The middle link of a wafer robot's arm joins two upright axes 350 mm apart. From the first axis and the link's underside: a ring 115 mm across with twelve M4 threads on 102 mm comes up to 18 mm, and a gearbox body 90 mm across passes through it to 34.5 mm. At the second axis another gearbox's output, 62 mm across with eight M4 threads on 46 mm, comes down to 66 mm, inside a seal carrier 115 mm across with six M4 threads on 96 mm, on the side toward the first axis. On the far side, under the carrier, a stop 13.7 mm wide and 40° long slides through 39° at a radius of 48 mm, between two 20° buffers; it reaches down to 62.5 mm. A cable tube 19 mm across comes down through the output to 44 mm. Heights from -3 to 71 mm are free. Coils of 8.8 mm cable lie above the first gearbox and below the second, with plugs and air valves between them. The second axis carries 9 kg, centred up to 450 mm out; peak torques are 79 and 54 N m. Clean air, 200 a year.

The link is milled from a 6061 block, 68 mm high and 136 mm wide, and painted. One piece keeps both gearbox seats in line, and 200 a year doesn't call for a mould.

It is hollowed from two sides. The room from the first axis onward opens upward under a lid, for the first coil, plugs and valves. The room under the second axis opens downward for the other coil. Where they meet, the cables pass through.

Walls are 6 mm and the floor 5 mm; the floor's last 24 mm are only 2 mm thick, since the lower room's cover is let in there. At the first axis the floor is solid up to 35 mm, to hold the gearbox body. At the second axis an 11 mm roof takes the output's screws, and an arc-shaped channel is milled in its top.

Where the rooms meet, only the two walls remain. The load there is about 46 N m. On two walls of 6 x 60 mm that is 46,000 / 7,200 = 6.4 MPa. This stretch is at most 16 mm long, so a load held sideways hardly twists it.

The part in CadQuery (millimetres):

```python
"""Link 2."""

from math import atan2, cos, degrees, hypot, radians, sin
import cadquery as cq

FRAME_SHEET = 2
LEAD_IN = 0.5
SERRATED_T = 0.5
SADDLE_BASE = 3
SHOULDER_SEAT = -13
BRIDGE_LUG = 5
TUBE_PLAY = 0.2
LINK_L = 350
LINK_GAP = 3
LINK1_H = 64
LINK2_H, LINK2_R = 68, 68
SWING_RANGE = 370
LID_T = 4
LID_RIM = 2.5
LID_END = 296
LINK_EDGE = 0.5
LINK_WALL = 6
LINK_FLOOR = 5
HUB_T = 11
HUB_END = 68
BOSS_R = 7
POCKET_R = 8.5
UNDER_T = 3
UNDER_START = 252
ELBOW_MOUNT_T = 11
LABYRINTH = 0.5
STOP_PAST = 2
DOG_R = 48
DOG_W = 14
DOG_ARC = 40
DOG_Z = (-5.5, 5)
DOG_TOOTH_ARC = 11
STOP_LUG_ARC = 14
BUFFER_ARC = 20
DOG_TOUCH = (DOG_TOOTH_ARC + STOP_LUG_ARC) / 2  # degrees from the middle of the sliding stop's tooth to that of the next link's lug, which pushes it
DOG_SWEEP = round(SWING_RANGE - 360 + 2 * (STOP_PAST + DOG_TOUCH))
PILOT = 2
THROUGH_BELT = 24
HOLDER_D = 115
GASKET_GAP = 1
GASKET_STOP_D = 8
TIE_BOSS_D = 16
LINK2_TIES = [(98, 0, 31), (246, 0, 10)]
MANIFOLD_H = 14
MANIFOLD_AT = (180, -20, 10)
METRIC = {2: (0.4, 2.4, 4.4), 3: (0.5, 3.4, 6), 4: (0.7, 4.5, 8)}  # pitch, clearance, counterbore
SIDES = (-1, 1)


class Screws:
    """Like screws that enter at points of height z along way (1 is up, -1 down); heads lie sink deep, and the thread begins grip behind the entry."""

    def __init__(self, d, length, way, z, points, grip=0, sink=0):
        self.d, self.length, self.way, self.z = d, length, way, z
        self.points, self.grip, self.sink = points, grip, sink


class Reducer:
    """A hollow strain wave unit of the hat type: the flanged housing holds the flexspline, and the output is the circular spline.
    Seat of the flange on z = 0; the output points up, and enters its link at out_z."""

    def __init__(self, flange, pcd, body, depth, out_z, out_d, out_pcd, out_count, bore):
        self.flange, self.pcd, self.body, self.depth = flange, pcd, body, depth
        self.out_z, self.out_d, self.out_pcd, self.out_count = out_z, out_d, out_pcd, out_count
        self.bore = bore


def ring(pcd, angles, at=(0, 0)):
    return [(at[0] + pcd / 2 * cos(radians(a)), at[1] + pcd / 2 * sin(radians(a))) for a in angles]


def pairs(places):
    """Places on both sides of y = 0."""
    return sorted({(x, side * y) for x, y in places for side in SIDES})


SIZE_25 = Reducer(115, 102, 90, 27.5, 21, 76, 57, 12, 29)
SIZE_20 = Reducer(95, 84, 74, 25.5, 19, 62, 46, 8, 21)
HAT1 = SHOULDER_SEAT + SIZE_25.out_z - LINK_GAP
ELBOW_BELT_Z = HAT1 + THROUGH_BELT
ELBOW_FACE = ELBOW_BELT_Z + THROUGH_BELT  # the elbow's unit is turned over, and stands on its output here in link 1
HAT2 = ELBOW_FACE + SIZE_25.out_z - LINK1_H - LINK_GAP
HUB2 = HAT2 + SIZE_25.depth + LABYRINTH  # top of link 2's thick floor
BOND = (195, 22, 10)  # the earth point
TIP = (LINK_L, 0)
TIP_ROOF = LINK2_H - HUB_T
LID2_SCREWS = Screws(4, 10, -1, LINK2_H, pairs([(-27, 50), (77, 53), (168, 53), (259, 53)]), LID_T)
LINK2_PLUG = Screws(4, 6, 1, 0, [(198, 0)])
BOND_SCREW = Screws(4, 6, -1, BOND[2] + SERRATED_T, [BOND[:2]], SERRATED_T)
OUTPUT_SCREWS = Screws(4, 16, 1, TIP_ROOF, ring(SIZE_20.out_pcd, range(0, 360, 360 // SIZE_20.out_count), TIP), HUB_T - PILOT)
ELBOW_MOUNT_SCREWS = Screws(4, 16, -1, HUB2, ring(SIZE_25.pcd, range(15, 360, 30)), HUB2 - HAT2 - ELBOW_MOUNT_T, 10)
HOLDER_SCREWS = Screws(4, 16, 1, TIP_ROOF, ring(2 * DOG_R, range(85, 276, 38), TIP), HUB_T - PILOT)
DRUM_SCREWS = Screws(2, 6, -1, HUB2 + FRAME_SHEET, ring(112, range(0, 360, 90)), FRAME_SHEET)
UNDER_SCREWS = Screws(3, 10, 1, 0, pairs([(259, 58), (340, 58), (399, 30)]), UNDER_T)
LINK2_SADDLES = [Screws(3, 8, -1, z + SADDLE_BASE, [(x, y)], SADDLE_BASE) for x, y, z in LINK2_TIES]
MANIFOLD_SCREWS = Screws(3, 20, -1, MANIFOLD_AT[2] + MANIFOLD_H,
                         [(MANIFOLD_AT[0] + side * 16, MANIFOLD_AT[1] - side * 11.5) for side in SIDES], MANIFOLD_H)


def disc(d, z, points=((0, 0),)):
    """Upright cylinders between two heights."""
    return cq.Workplane("XY", origin=(0, 0, min(z))).pushPoints(list(points)).circle(d / 2).extrude(max(z) - min(z))


def clear(body, screws):
    """Clearance holes, with their counterbores."""
    _, hole, head = METRIC[screws.d]
    body = body.cut(disc(hole, (screws.z, screws.z + screws.way * screws.grip), screws.points))
    if screws.sink:
        body = body.cut(disc(head, (screws.z, screws.z + screws.way * screws.sink), screws.points))
    return body


def tap(body, screws, through=0):
    """Tapped holes: through a wall of that thickness, or blind, the thread past the screw's tip and the core hole past the thread."""
    pitch = METRIC[screws.d][0]
    start = screws.z + screws.way * screws.grip
    if through:
        return body.cut(disc(screws.d, (start, start + screws.way * through), screws.points))
    end = screws.z + screws.way * (screws.sink + screws.length + 1.5 * pitch)
    body = body.cut(disc(screws.d, (start, end), screws.points))
    return body.cut(disc(screws.d - pitch, (end, end + screws.way * 2 * pitch), screws.points))


def link2_outline(z, inset=0, span=None):
    """Two round ends joined by straight sides; span keeps only that stretch."""
    r, high = LINK2_R - inset, max(z) - min(z)
    shape = cq.Workplane("XY", origin=(LINK_L / 2, 0, min(z))).slot2D(LINK_L + 2 * r, 2 * r).extrude(high)
    if not span:
        return shape
    shape = shape.intersect(cq.Workplane("XY", origin=(sum(span) / 2, 0, 0)).box(span[1] - span[0], 4 * r, 4 * LINK2_H))
    if inset < LINK_WALL:
        shape = shape.edges("|Z").edges(">X" if span[1] < LINK_L else "<X").fillet(4)
    if span[1] < LINK_L:
        # The lid's end goes round the seal carrier, which is as wide as the first gearbox's flange
        shape = shape.cut(disc(SIZE_25.flange + 2 * (1 + LID_END - span[1]), z, [TIP]))
        corners = cq.selectors.BoxSelector((span[1] - 1, -30, -1), (span[1] + 1, 30, LINK2_H + 1))
        shape = shape.edges("|Z").edges(corners).fillet(20)
    return shape


def less_bosses(z, span, places, radius=BOSS_R):
    """A pocket less a lug at each place, which runs out into the nearest wall; its corners are the cutter's."""
    high = max(z) - min(z)
    pocket = link2_outline(z, LINK_WALL, span)
    for x, y in places:
        dx = x - min(max(x, 0), LINK_L)
        reach = 15 / hypot(dx, y)
        lug = (
            cq.Workplane("XY", origin=(x + dx * reach, y + y * reach, min(z)))
            .slot2D(30 + 2 * radius, 2 * radius, degrees(atan2(y, dx)))
            .extrude(high)
        )
        pocket = pocket.cut(lug)
    return (
        pocket.faces(">Z").wires().toPending()
        .offset2D(-POCKET_R)
        .offset2D(POCKET_R)
        .extrude(-high, combine=False)
    )


def dog_channel(z):
    """A slot about the tip's axis, its middle on +x."""
    half = (DOG_SWEEP + DOG_ARC + 2 * BUFFER_ARC) / 2
    inner, outer = DOG_R - DOG_W / 2, DOG_R + DOG_W / 2
    in_start, in_end = ring(2 * inner, (-half, half))
    out_start, out_end = ring(2 * outer, (-half, half))
    return (
        cq.Workplane("XY", origin=(*TIP, min(z)))
        .moveTo(*out_start)
        .threePointArc((outer, 0), out_end)
        .tangentArcPoint(in_end, relative=False)
        .threePointArc((inner, 0), in_start)
        .tangentArcPoint(out_start, relative=False)
        .close()
        .extrude(max(z) - min(z))
    )


# a link that is open upward under its lid, and downward at its tip
link = link2_outline((0, LINK2_H)).faces("|Z").edges().chamfer(LINK_EDGE)
for start, floor in ((-100, HUB2), (HUB_END, LINK_FLOOR)):
    link = link.cut(less_bosses((floor, LINK2_H), (start, LID_END - 4), LID2_SCREWS.points))
for x, y, z in [*LINK2_TIES, BOND]:
    link = link.union(disc(TIE_BOSS_D, (0, z), [(x, y)]))
link = tap(link, BOND_SCREW)
link = link.cut(less_bosses((0, TIP_ROOF), (UNDER_START + 24, 500), UNDER_SCREWS.points[2:], BRIDGE_LUG))

# seats of the lids
link = link.cut(link2_outline((LINK2_H - LID_T - GASKET_GAP, LINK2_H), LID_RIM, (-100, LID_END)))
link = link.union(disc(GASKET_STOP_D, (LINK2_H - LID_T - GASKET_GAP, LINK2_H - LID_T), LID2_SCREWS.points))
link = link.cut(link2_outline((0, UNDER_T), LID_RIM, (UNDER_START, 500)))
for screws in (LID2_SCREWS, UNDER_SCREWS, *LINK2_SADDLES):
    link = tap(link, screws)

# elbow, with a lead-in at the mouth of its seat
mouth, seat = HAT2 + ELBOW_MOUNT_T, SIZE_25.body / 2
link = link.cut(disc(SIZE_25.flange + 2 * LABYRINTH, (0, mouth)))
link = link.cut(disc(SIZE_25.body, (mouth, HUB2)))
link = link.cut(cq.Workplane(obj=cq.Solid.makeCone(seat + LEAD_IN, seat, LEAD_IN, cq.Vector(0, 0, mouth), cq.Vector(0, 0, 1))))
link = clear(link, ELBOW_MOUNT_SCREWS)
link = tap(link, DRUM_SCREWS)

# swing joint at the tip
link = link.cut(
    cq.Workplane("XY", origin=(*TIP, LINK2_H - PILOT))
    .circle((HOLDER_D + 0.1) / 2)
    .circle(SIZE_20.body / 2 + LABYRINTH)
    .extrude(PILOT)
)
link = link.cut(dog_channel((LINK2_H + DOG_Z[0], LINK2_H)))
link = clear(link, HOLDER_SCREWS)

link = link.union(disc(TIE_BOSS_D, (0, MANIFOLD_AT[2]), MANIFOLD_SCREWS.points))
link = tap(link, MANIFOLD_SCREWS)

link = clear(link, OUTPUT_SCREWS)
seat, guide = SIZE_20.out_d / 2, (SIZE_20.bore - 2 + TUBE_PLAY) / 2
link = link.cut(disc(2 * seat, (LINK2_H - PILOT, LINK2_H), [TIP]))
link = link.cut(cq.Workplane(obj=cq.Solid.makeCone(seat + LEAD_IN, seat, LEAD_IN, cq.Vector(*TIP, LINK2_H), cq.Vector(0, 0, -1))))
link = link.cut(disc(2 * guide, (TIP_ROOF, LINK2_H), [TIP]))
link = tap(link, LINK2_PLUG, through=LINK_FLOOR)

result = link
```
